- Keeps a vise screw from sliding inwards when the user opens the jaw.
- Datum: the outer bearing face of the body, where the screw comes out. This face lies in a shallow recess, 32 mm across and less than 2 mm deep.
- From 1 mm inside that face to 16 mm outside it, the screw carries an M17×1 thread. The user's handle comes further out.
- End play of about 0.1 mm is set at assembly and must then stay put, through thousands of turns.
- It must come off again for service without harm to the fine thread.
- If the jaw is jammed and the user heaves on the handle, the pull reaches about 12 kN.
- Coolant and chips; 3,000 a year.

A threaded ring lets the fitter set the 0.1 mm play by turning it, where a pinned ring would depend on every length in the stack.

It is turned from C45 bar and blackened against rust. The outside is 30 mm, which leaves 1 mm all round in the 32 mm recess. At 14 mm long it has fourteen turns of M17×1, and 12 kN spread over that thread cylinder is 12,000 / (π × 17 × 14) = 16 MPa.

An M6 cross hole at mid-length takes a set screw that locks the setting. The wall is 6.5 mm thick, so a 6 mm long screw stays below the surface and cannot catch a hand. The screw should be a brass-tipped one, since a steel point would bruise the fine thread. Chamfers of 0.8 mm take off the sharp edges.

The part in OpenSCAD (millimetres):

```openscad
// Collar.

$fn = 96;

JOURNAL_D = 17;
COLLAR_D = 30;
COLLAR_L = 14;
COLLAR_EDGE = 0.8;
LOCK_D = 6;

eps = 0.01;

module collar() {
    difference() {
        rotate_extrude()
            polygon([
                [0, 0],
                [COLLAR_D / 2 - COLLAR_EDGE, 0],
                [COLLAR_D / 2, COLLAR_EDGE],
                [COLLAR_D / 2, COLLAR_L - COLLAR_EDGE],
                [COLLAR_D / 2 - COLLAR_EDGE, COLLAR_L],
                [0, COLLAR_L]
            ]);
        translate([0, 0, -eps])
            cylinder(h = COLLAR_L + 2 * eps, d = JOURNAL_D);  // M17x1
    }
}

module lock() {  // M6
    translate([0, 0, COLLAR_L / 2])
        rotate([90, 0, 0])
            cylinder(h = COLLAR_D, d = LOCK_D);
}

difference() {
    collar();
    lock();
}
```
